- Closes the air chamber of a robot collision sensor and ends the stroke of the disc inside. Yearly need: 300.
- Datum: joint face with the housing, z into the chamber; angles run anticlockwise seen from the chamber.
- Housing: 83 mm across, chamber bore 63 mm, with a seal ring in a step at the joint face, 67 mm across and 1.15 mm deep, open to the bore. Six M3 threads on radius 37 mm, at 45° and every 60°.
- Disc: its flat back rests at z = 6.5 mm and must stop after 4.5 mm.
- A sprung brass nose skids on the middle with up to 54 N.
- Outside: a flat plate bears on the whole face. Six M3 screws pass from housing to plate on radius 37 mm, at 30° and every 60°. Two 3 mm dowels locate the plate on the same radius, at 0° and 135°.
- Pressure: 6 bar.

Pressure inside the 67 mm seal pushes the cover off with 0.6 MPa × 3,526 mm² = 2,100 N, or 350 N for each of its six screws. The cover is a turned disc of 6061, 5 mm thick, with a 2 mm spigot. The spigot does three jobs: at 62.9 mm it centres in the chamber, its side is the inner wall of the seal's groove, and its face at z = 2 stops the disc after 4.5 mm. In the 7 mm middle the pressure causes about 20 MPa, even without the plate behind it.

The six cover screws are countersunk from outside, because the plate must lie flat. Six plain 3.4 mm holes let the mounting screws through. The two dowel holes are reamed to 2.98 mm, so the dowels stay in the cover when the plate comes off. Hard anodising gives the brass nose a surface to skid on.

The part in build123d (millimetres):

```python
"""Cover. z = 0 on the outside face, z into the chamber; the brief's datum, the joint face, is at z = 5 here."""

from math import cos, radians, sin
from build123d import *

def polar(r, angle):
    return r * cos(radians(angle)), r * sin(radians(angle))


CLEAR = {2: 2.4, 2.5: 2.7, 3: 3.4, 4: 4.5, 5: 5.5, 6: 6.6}
CSINK = {2: 4.48, 3: 6.72, 4: 8.96}  # ISO 10642
EDGE = 0.5  # edge break and lead-in
DOWEL_SEAT = {3: 2.98, 4: 3.98}
COVER_T = 5
BODY_D = 83
CHAMBER_D = 63
RIM_R = 37
RIM_HOLES = [polar(RIM_R, 30 + 60 * k) for k in range(6)]
COVER_HOLES = [polar(RIM_R, 45 + 60 * k) for k in range(6)]
COVER_DOWELS = [polar(RIM_R, a) for a in (0, 135)]
SPIGOT_H, SPIGOT_PLAY = 2, 0.1
COVER_TOP, SPIGOT_R = COVER_T + SPIGOT_H, (CHAMBER_D - SPIGOT_PLAY) / 2
COVER_PROFILE = [(0, 0), (BODY_D / 2 - EDGE, 0), (BODY_D / 2, EDGE), (BODY_D / 2, COVER_T), (SPIGOT_R, COVER_T), (SPIGOT_R, COVER_TOP - EDGE), (SPIGOT_R - EDGE, COVER_TOP),
                 (0, COVER_TOP)]


def section(profile):
    """Half the axial section of a turned piece, from (radius, z) corners."""
    with BuildSketch(Plane.XZ) as sketch:
        Polygon(*profile, align=None)
    return sketch.sketch


with BuildPart() as part:
    revolve(section(COVER_PROFILE), Axis.Z)
    with Locations(*RIM_HOLES):
        Hole(CLEAR[3] / 2)
    with Locations(*COVER_DOWELS):
        Hole(DOWEL_SEAT[3] / 2)
    with Locations(*[Plane((*p, 0), z_dir=(0, 0, -1)) for p in COVER_HOLES]):
        CounterSinkHole(CLEAR[3] / 2, CSINK[3] / 2, counter_sink_angle=90)

result = part.part
```
